Front half of a toy robot's hollow right arm, 300,000 a year. Datum: the shoulder axis and the plane where the halves meet; x runs outward along the raised arm, z up.

- It turns on a 7.2 mm pivot, in a body slot that reaches 4.2 mm forward. Round covers of 10.1 mm radius sit on either side of the root. The body's stop for the raised arm has its face 0.2 mm inboard of the axis, from 10.6 to 14 mm below it.
- A sliding plate, 10.7 to 13.4 mm forward, drives it. The plate's sideways slot is 4.3 mm high and lies 8 to 15 mm inboard of the axis. It moves from 1 mm above the axis to 7.8 below, and must raise the arm about 41° from 40° below level.
- The hand's neck, 5.6 × 8 mm, leaves at x 46.45, z −8.1, pointing 25.4° down. Its flange, 8 × 10.4 mm, lies 1.9 to 3.4 mm inside that point and holds the hand in.
- Two 2.3 × 8 screws come from the rear half at (17.2, 0.8) and (37, −5.2), heads seated 2.5 mm behind the plane.

Worst load: 127 N from the plate, with the arm raised and the hand forced.

The travel settles the lever. A peg 13 mm from the axis gives asin(1/13) + asin(7.8/13) = 41°.

I mould the peg in one piece with the white ABS shell, which saves a part and a joint. It is 4 mm in the plate's slot and widens to 6.6 mm at its foot. The plate pulls about 8 mm in front of that foot: 127 × 8.15 / 27.5 = 38 MPa, close below ABS's yield. A 5 mm foot would more than double that and fail. A tapered core of 2.6 mm from behind keeps the thick foot from sinking, at little cost in strength.

A 3.9 mm thick lever joins the peg to the round root. One corner of it forms the arm's end stop against the body.

The rest is a 1.5 mm shell. Its two 4.6 mm posts enter the rear half by 1 mm and hold the screws. The wrist opening closes round the hand's neck, so the hand needs no screw.

The model, in CadQuery:

```python
"""Right arm front."""

import math
import cadquery as cq

WALL = 1.5
DRAFT = 1.0
BOSS_DRAFT = 0.8
FAR = 45  # beyond every shell, along y
PILOT_D = 1.8
TUBE_D, POST_D = 7.2, 4.6
SPIGOT = 1.0
ARM_DROP = 40
ROOT_R, ROOT_HALF_T, PIVOT_PLAY = 9.8, 3.9, 0.3
CAP_R = 10.1
ARM_HALF_T, PAD_RISE = 8.1, 0.4
UPPER_ARM = [(10.3, -5.4, 1.5), (18, -8.4, 25), (26.6, -9, 1.2), (26.8, 8.2, 1.2), (18, 11.5, 40), (7.8, 12.9, 1.5)], [2, 2, 0.8, 4.2, 4.5, 1]
FOREARM = [(27.8, -9.6, 2), (35, -13.6, 18), (43.6, -14, 1.2), (49.3, -2.2, 1.2), (41, 6, 40), (28.2, 13.4, 3)], [2, 2, 0.8, 4, 4.5, 0.8]
ELBOW = [(23, -7.4, 1), (32, -7.4, 1), (32, 6.6, 1), (23, 6.6, 1)], [2, 0.5, 2.5, 0.5]
ARM_PADS = [[(13, -5, 1.2), (22.6, -6.9, 1.2), (22.8, 4, 1.2), (12.2, 6, 1.2)], [(31.8, -9.4, 1.2), (40.4, -11.6, 1.2), (43.2, -3.2, 1.2), (30.8, 4, 1.2)]]
ARM_CUFFS = [[(23.9, -9.4, 0.8), (27, -9.6, 0.8), (27.1, 2, 0.8), (24, 2, 0.8)], [(41, -14.4, 0.8), (43.8, -14.6, 0.8), (47.6, -6.6, 0.8), (44.9, -5.3, 0.8)]]
ARM_SCREWS = [(17.2, 0.8), (37, -5.2)]
WRIST, WRIST_ANGLE = (46.45, -8.1), -25.4
PEG_D, PEG_FOOT_D, PEG_CORE_D, PEG_RADIUS, PEG_RISE = 4, 6.6, 2.6, 13, 1  # the peg stands inboard, this far above the pivot when the arm is down
ARM_HORN = (-0.9, -13.4)  # the corner of its lever that meets the torso's stop
PEG_ANGLE = 180 - math.degrees(math.asin(PEG_RISE / PEG_RADIUS)) + ARM_DROP
WRIST_NECK = (5.6, 8)
SLIDE_Y = (10.7, 13.4)
LOFT_STEPS = 24  # sections up the side of a rounded body


def slope(degrees):
    return math.tan(math.radians(degrees))


def polar(radius, degrees):
    return radius * math.cos(math.radians(degrees)), radius * math.sin(math.radians(degrees))


def rect(x0, x1, z0, z1):
    return [(x0, z0), (x1, z0), (x1, z1), (x0, z1)]


def corners(points, y, inset=0.0, shrink=None):
    """(before, corner, after, turn) at each (x, z, corner radius) of an outline at y; its sides move in by inset (one value, or one a side) and its radii by shrink."""
    count, spots = len(points), [cq.Vector(p[0], y, p[1]) for p in points]
    ways = [(spots[(k + 1) % count] - spots[k]).normalized() for k in range(count)]
    hand = math.copysign(1, sum(a.x * b.z - a.z * b.x for a, b in zip(spots, spots[1:] + spots[:1])))
    inward = [cq.Vector(-w.z, 0, w.x) * hand for w in ways]
    insets = inset if isinstance(inset, list) else [inset] * count
    shrink = inset if shrink is None else shrink
    turns = [math.atan2(ways[k].dot(inward[k - 1]), ways[k].dot(ways[k - 1])) for k in range(count)]
    moved = [spots[k] + inward[k] * insets[k] + ways[k] * ((insets[k - 1] - insets[k] * math.cos(t)) / math.sin(t)) for k, t in enumerate(turns)]
    lengths = [(moved[(k + 1) % count] - moved[k]).dot(ways[k]) for k in range(count)]
    assert min(lengths) > 0, "the inset swallows a side"
    radii = [max(p[2] - math.copysign(1, t) * shrink, 0.3) if len(p) > 2 and p[2] else 0 for p, t in zip(points, turns)]
    reach = [r * math.tan(abs(t) / 2) for r, t in zip(radii, turns)]
    fit = [min(1, 0.94 * lengths[k] / (reach[k] + reach[(k + 1) % count] or 1e-9)) for k in range(count)]
    reach = [r * min(fit[k], fit[k - 1]) for k, r in enumerate(reach)]
    return [(p - ways[k - 1] * reach[k], p, p + ways[k] * reach[k], abs(turns[k])) for k, p in enumerate(moved)]


def outline(points, y, inset=0.0):
    spots, edges = corners(points, y, inset), []
    for (before, corner, after, _), following in zip(spots, spots[1:] + spots[:1]):
        if (after - before).Length > 1e-6:
            edges.append(cq.Edge.makeTangentArc(before, corner - before, after))
        edges.append(cq.Edge.makeLine(after, following[0]))
    return cq.Wire.assembleEdges(edges)


def sculpted(contours):
    """A smooth solid through sections blended from four control contours, each a list of Bezier sides."""
    sections = []
    for step in range(LOFT_STEPS + 1):
        v = step / LOFT_STEPS
        weights = ((1 - v) ** 3, 3 * v * (1 - v) ** 2, 3 * v**2 * (1 - v), v**3)
        edges = []
        for sides in zip(*contours):
            side = [sum((p * w for p, w in zip(column, weights)), cq.Vector(0, 0, 0)) for column in zip(*sides)]
            edges.append(cq.Edge.makeBezier(side) if len(side) > 2 else cq.Edge.makeLine(*side))
        sections.append(cq.Wire.assembleEdges(edges))
    return cq.Solid.makeLoft(sections)


def slab(points, y0, y1, draft, grow=0.0):
    """An outline drawn from y0 to y1; it widens on the way by the draft."""
    return cq.Solid.makeLoft([outline(points, y0, -grow), outline(points, y1, -grow - abs(y1 - y0) * slope(draft))], True)


def post(at, y0, y1, d, draft=BOSS_DRAFT):
    """A round boss or hole at (x, z): d at y0, widening toward y1 by the draft."""
    base, length = cq.Plane(origin=(at[0], y0, at[1]), xDir=(0.6, 0, 0.8), normal=(0, y1 - y0, 0)), abs(y1 - y0)
    body = cq.Solid.makeCone(d / 2, d / 2 + length * slope(draft), length) if draft else cq.Solid.makeCylinder(d / 2, length)
    return body.moved(base.location)


def turned(profile, at=(0, 0)):
    """A profile of (radius, y) revolved about y at (x, z)."""
    return (
        cq.Workplane("XY")
        .polyline(profile)
        .close()
        .revolve(360, (0, 0, 0), (0, 1, 0))
        .rotate((0, 0, 0), (0, 1, 0), 37)
        .translate((at[0], 0, at[1]))
    )


def pillow(shape, depth, wall=0.0, full=0.85, base=0.0):
    """A rounded body on an outline: each side rolls in by its own inset on the way up to depth. With wall: the room inside."""
    points, insets = shape
    high, contours = depth - wall - base, []
    for roll, rise in ((0, 0), (0, full), (1 - full, 0.98), (1, 1)):
        spots, sides = corners(points, base + rise * high, [wall + e * roll + rise * high * slope(2) for e in insets], wall), []
        for (before, corner, after, turn), following in zip(spots, spots[1:] + spots[:1]):
            pull = 4 / 3 * math.tan(turn / 4) / math.tan(turn / 2)
            sides += [(before, before + (corner - before) * pull, after + (corner - after) * pull, after), (after, following[0])]
        contours.append(sides)
    return sculpted(contours)


def pilot(at, y0, y1):
    """The cored hole of a self-tapping screw, with its lead-in at y0."""
    r = PILOT_D / 2
    return turned([(0, y0 - 0.2), (r + 0.5, y0 - 0.2), (r + 0.03, y0 + 0.3), (r + 0.03 - (y1 - y0) * slope(BOSS_DRAFT), y1), (0, y1)], at)


WRIST_PLACE = cq.Location((WRIST[0], 0, WRIST[1]), (0, 1, 0), -WRIST_ANGLE)


def limb_root(radius, half, link, wall):
    """The round root of a limb and the web that joins it to the limb."""
    return [post((0, 0), 0, half - wall, 2 * (radius - wall), -DRAFT), slab(link, 0, half - wall, -DRAFT, -wall)]


def arm_half(wall=0.0):
    half = cq.Workplane(obj=pillow(UPPER_ARM, ARM_HALF_T, wall))
    half = half.cut(post((0, 0), -1, FAR, 2 * (CAP_R + 0.4 + wall), 2))  # clears the shoulder caps
    for body in (*limb_root(ROOT_R, ROOT_HALF_T, rect(0, 14, -4.2, 7), wall), pillow(ELBOW, ARM_HALF_T - 1.9, wall), pillow(FOREARM, ARM_HALF_T, wall)):
        half = half.union(body)
    return half


def wrist_opening():
    high, wide = WRIST_NECK
    return slab(rect(-3, 20, -high / 2, high / 2), wide / 2 + 0.1, -1, DRAFT, 0.1).moved(WRIST_PLACE)


def arm_shell():
    hub = TUBE_D + PIVOT_PLAY
    room = arm_half(WALL).cut(post((0, 0), 0, FAR, hub + 2.4))
    for at in ARM_SCREWS:
        room = room.cut(post(at, -SPIGOT, FAR, POST_D))
    shell = arm_half()
    for pad in ARM_PADS:
        shell = shell.union(pillow((pad, [0.7] * 4), ARM_HALF_T + PAD_RISE, base=ARM_HALF_T - 2.4))
    for cuff in ARM_CUFFS:
        shell = shell.union(pillow((cuff, [2, 0.4, 0.8, 0.4]), ARM_HALF_T + 0.4))
    return shell.cut(room).cut(post((0, 0), -1, FAR, hub)).cut(wrist_opening())


def make_right_arm_front():
    peg, top = polar(PEG_RADIUS, PEG_ANGLE), SLIDE_Y[1] + 1
    shell = arm_shell()
    for at in ARM_SCREWS:
        shell = shell.union(post(at, -SPIGOT, 0, POST_D))
    for at in ARM_SCREWS:
        shell = shell.cut(pilot(at, -SPIGOT, ARM_HALF_T - 1.2))
    reach = PEG_RADIUS + PEG_FOOT_D / 2 + 0.8
    lever = [polar(ROOT_R - 0.9, PEG_ANGLE - 34), (*polar(reach, PEG_ANGLE - 12), 3), (*polar(reach, PEG_ANGLE + 12), 3), (*ARM_HORN, 0.6), (ARM_HORN[0], -ROOT_R + 1)]
    shell = shell.union(cq.Workplane(obj=slab(lever, 0, ROOT_HALF_T, -DRAFT)).cut(post((0, 0), -1, FAR, 2 * ROOT_R - 1.6, 0)))
    foot, step = PEG_FOOT_D / 2, SLIDE_Y[0] - 0.4
    shell = shell.union(turned([(0, 1), (foot, 1), (foot, ROOT_HALF_T), (PEG_D / 2 + 0.5, step - 0.5), (PEG_D / 2 + 0.03, step), (PEG_D / 2 - 0.02, top - 0.4), (PEG_D / 2 - 0.4, top), (0, top)], peg))
    return shell.cut(post(peg, -1, step - 3, PEG_CORE_D, -2))


result = make_right_arm_front()
```
